Two laser scanners look out through a slot round a mobile robot's body. Each needs a stand that brings it from the frame up to the slot's height.

Requirements, from the frame plate's top face and the scanner's axis:
- The scanner's base is at 36 mm. It is 54 mm across, weighs 170 g, and has two M4 threads, 11 mm deep, 16 mm to each side of the axis.
- The frame plate is 4.76 mm thick. It has 4.5 mm holes under those threads, and a 12 mm hole on the axis, through which two leads of 3 and 4 mm come up.
- A 3 mm body shell lies on the frame plate, with a 56 mm hole about the axis.
- The robot is wiped with hydrogen peroxide solution.
- Yearly need: 200.

The stand is a plain round block, 36 mm high, because all it has to do is hold the scanner level at that height. At 50 mm across it passes the shell's 56 mm hole with 3 mm all round, and still supports most of the scanner's 54 mm base. 50 mm is also a stock bar size.

I turn it from acetal bar. That cuts cleanly and holds flat, parallel faces. Peroxide can attack acetal, so how it stands the wiping is to be tested.

A 12 mm bore continues the plate's lead hole. Two 4.5 mm through holes let long M4 screws run from under the plate straight into the scanner, so the block needs no threads of its own. An M4 × 50 passes 4.76 + 36 = 40.8 mm and engages 9.2 mm, short of the 11 mm depth. Some 7 mm of plastic stay on both sides of each screw hole.

CAD program (FreeCAD, mm):

```python
"""Lidar riser."""

import FreeCAD as App
import Part
from FreeCAD import Vector


def grid(x, y, at=(0, 0)):
    """The places x and y to each side of a middle."""
    return [(at[0] + u, at[1] + v) for v in sorted({-y, y}) for u in sorted({-x, x})]


CLEAR = {3: 3.4, 4: 4.5, 5: 5.5, 6: 6.6, 8: 9}  # ISO 273 medium
SHELL = 3
SKIRT_TOP = 203
LIDAR_Z = 236
LIDAR_SCREW = 16
LIDAR_RISER_D = 50
LIDAR_LOOM = 12
UPPER_TOP = SKIRT_TOP - SHELL
MIDDLE = [(0, 0)]


def boss(d, z0, z1, at=(0, 0)):
    return Part.makeCylinder(d / 2, z1 - z0, Vector(at[0], at[1], z0))


def holes(shape, d, z0, z1, at=MIDDLE):
    return shape.cut([boss(d, z0, z1, place) for place in at])


riser = boss(LIDAR_RISER_D, 0, LIDAR_Z - UPPER_TOP)
riser = holes(riser, LIDAR_LOOM, 0, LIDAR_Z - UPPER_TOP)
riser = holes(riser, CLEAR[4], 0, LIDAR_Z - UPPER_TOP, grid(LIDAR_SCREW, 0))

result = riser
Part.show(result)
```
